- Leads a cable loom from the floor of an oven's cabinet up towards the deck.
- Datum: top face of the floor sheet, z = 0. The sheet is 3 mm thick and may be cut to receive the part.
- At the top it meets the upright side face of a horizontal 50 mm square tube, which runs from z = 559 to 609 and has 5 mm corner radii.
- The loom is up to 16 mm thick and is held by cable ties at two heights, between z = 90 and 480.
- It carries only the loom's weight and the pull of the ties.
- Dry indoor air, inside a welded steel cabinet that is coated after welding.
- Two per oven, 50 a year.

The loom needs something to be tied to between floor and frame, and the load is almost nothing. A length of flat bar does this without drilling or folding: 20 × 8 in S235, sawn to 587, welded in and coated with the cabinet.

The 20 mm face is wider than the 16 mm loom, so the loom lies fully on it. Ties pass right round the bar, so they can sit at any height and need no holes.

The foot goes 3 into an opening in the floor sheet and ends flush with its underside. That places the foot for welding without a jig. The opening has no floor and is only 3 deep, so the bar is set flush below, stood upright with a square and clamped to the tube before it is welded. The top ends at z = 584, half way up the tube's side. It laps the tube by 25, of which 20 lies on the flat below the middle and the rest on the corner radius, and this is ample for a short weld.

CAD program (FreeCAD, mm):

```python
"""Cable riser, drawn lying down: x runs up the bar, from x = 0 at the top face of the floor sheet. Its foot is let into that sheet."""

import FreeCAD as App
import Part
from FreeCAD import Vector

CAB_H = 800
FLOOR_GAP = 20  # the skirt hides the castors
DECK_T = 4
PAN_T = 3
TOP = FLOOR_GAP + CAB_H
UNDER = TOP - DECK_T
TUBE = 50
CASTOR_H = 94
CASTOR_PLATE_T = 10
BASE_Z = CASTOR_H + CASTOR_PLATE_T + TUBE / 2
PAN_Z = BASE_Z + TUBE / 2 + PAN_T
CROSS_Z = UNDER - 1.5 * TUBE
PARTITION_H = CROSS_Z - PAN_Z
CABLE_BAR = (20, 8)


def span(size):
    return -size / 2, size / 2


xs = (-PAN_T, PARTITION_H)
ys = span(CABLE_BAR[0])
t = CABLE_BAR[1]

piece = Part.makeBox(xs[1] - xs[0], ys[1] - ys[0], t, Vector(xs[0], ys[0], 0))

result = piece
Part.show(result)
```
